Inside a vacuum chamber, four wires must plug onto four fixed pins by hand, in one position only. Depths run outward from the flange's bolt face.

- Steel bore: 13.5 from depth 4.5 to 20; don't go past 20.
- Key in the bore's mouth: 2.4 wide, depth 1.5 to 3.3, tip 4.4 from the axis, midway between pins A and B.
- Pins: 1.6 mm, on a 5.5 circle at 90°, tips at depth 4.5, easily bent.
- Bought crimp sockets, 26 long at most: 2.6 body, 3.2 collar 13.3 behind the mouth, spring lances ending 10 behind it and 3.6 across. Bore 12.5 deep; at least 10 mm of pin wanted. Each must be replaceable and free to float.
- No more than 15 mm may stand past the bolt face.
- 500 V between sockets, 1.5 mm surface path; 250 °C bakes at 10⁻⁹ mbar.
- 300 a year.

PEEK insulates, stands 250 °C and machines well. At 300 a year I turn it from rod and avoid a mould.

The body is 13.2 across, so the bore centres it within 0.15 a side before it meets the pins, and it still runs free when hot. A groove 2.7 wide, its floor 4.2 from the axis, passes the key. Its end stops on the key with the nose at depth 19 and about 11 mm standing into the chamber.

Each cavity is 3.4 across, drilled from both ends to leave a 2.9 waist. The socket's collar seats on one side of the waist and its lances spring out beyond the other, with 0.4 of play. A tube pushed in from the nose folds the lances for removal. Funnels 4.4 wide find the pins, which enter the sockets by about 11.5.

Only 0.49 of wall separates the cavities, so the sockets end at least 1 mm under the rear face. Even pulled back by their play, they keep 1.7 of surface path. A notch marks cavity A.

The part in build123d (millimetres):

```python
"""Insert. Its guide groove looks toward +x.

Its nose lies on z = 0, which is depth 19 when plugged in, and z rises toward the chamber.
"""

from math import radians, tan
from build123d import *

EDGE = 0.2
KEY_ANGLE = 135
KEY_W = 2.4
KEY_TIP_R = 4.4
PIN_CIRCLE = 5.5
PIN_ANGLE = {"A": 90, "B": 180, "C": 270, "D": 0}
SOCKET_D = 2.6
CLIP_TO = 10
STOP_D = 3.2
STOP_FROM = 13.3
POWER_L = 26
CAVITY_D, LATCH_PLAY = STOP_D + 0.2, 0.4
WAIST_D = SOCKET_D + 0.3  # caught between a socket's lances and its stop, and lets it float
WAIST_CONE = 118  # leads the socket into the waist, and seats its stop
INSERT_D, INSERT_L = 13.2, 30  # still free in the bore at 250 C
NECK_D, NECK_FROM, NECK_TO = 10.5, 20, 27
GUIDE_W, GUIDE_L, GUIDE_R = KEY_W + 0.3, 18, KEY_TIP_R - 0.2
NOTCH_D = 1.6  # marks cavity A
FUNNEL_D, FUNNEL_ANGLE = 4.4, 60  # finds the pins
SOCKET_SUNK = 1  # under the rear face, for creepage between the power sockets
SOCKET_SET_BACK = INSERT_L - SOCKET_SUNK - POWER_L
UP = (Align.CENTER, Align.CENTER, Align.MIN)


def cavity(set_back, length):
    """The room for a socket whose mouth lies at set_back."""
    latch, seat = set_back + CLIP_TO + LATCH_PLAY, set_back + STOP_FROM
    cone = [(d / 2, seat + (d - STOP_D) / 2 / tan(radians(WAIST_CONE / 2))) for d in (WAIST_D, CAVITY_D)]
    with BuildPart() as room:
        with BuildSketch(Plane.XZ):
            Polygon((0, 0), (CAVITY_D / 2, 0), (CAVITY_D / 2, latch), (WAIST_D / 2, latch), *cone,
                    (CAVITY_D / 2, length), (0, length), align=None)
        revolve(axis=Axis.Z)
    return room.part


to_a, room = PIN_ANGLE["A"] - KEY_ANGLE, cavity(SOCKET_SET_BACK, INSERT_L)
with BuildPart() as insert:
    Cylinder(INSERT_D / 2, NECK_FROM, align=UP)
    Cylinder(NECK_D / 2, NECK_TO, align=UP)
    with Locations((0, 0, NECK_TO)):
        Cylinder(INSERT_D / 2, INSERT_L - NECK_TO, align=UP)
    rims = insert.edges().filter_by(GeomType.CIRCLE).sort_by(Axis.Z)
    chamfer([rims[0], rims[-1]], EDGE)
    with PolarLocations(PIN_CIRCLE / 2, len(PIN_ANGLE), to_a):
        add(room, mode=Mode.SUBTRACT)
        with Locations(Rot(X=180)):
            CounterSinkHole(CAVITY_D / 2, FUNNEL_D / 2, SOCKET_SET_BACK, FUNNEL_ANGLE)
    with BuildSketch(Plane.XY.offset(NECK_TO)):
        with PolarLocations(INSERT_D / 2, 1, to_a):
            Circle(NOTCH_D / 2)
    extrude(amount=INSERT_L - NECK_TO, mode=Mode.SUBTRACT)
    with BuildSketch(Plane.YZ.offset(GUIDE_R)):
        SlotOverall(2 * GUIDE_L, GUIDE_W, rotation=90)
    extrude(amount=INSERT_D / 2, mode=Mode.SUBTRACT)

result = insert.part
```
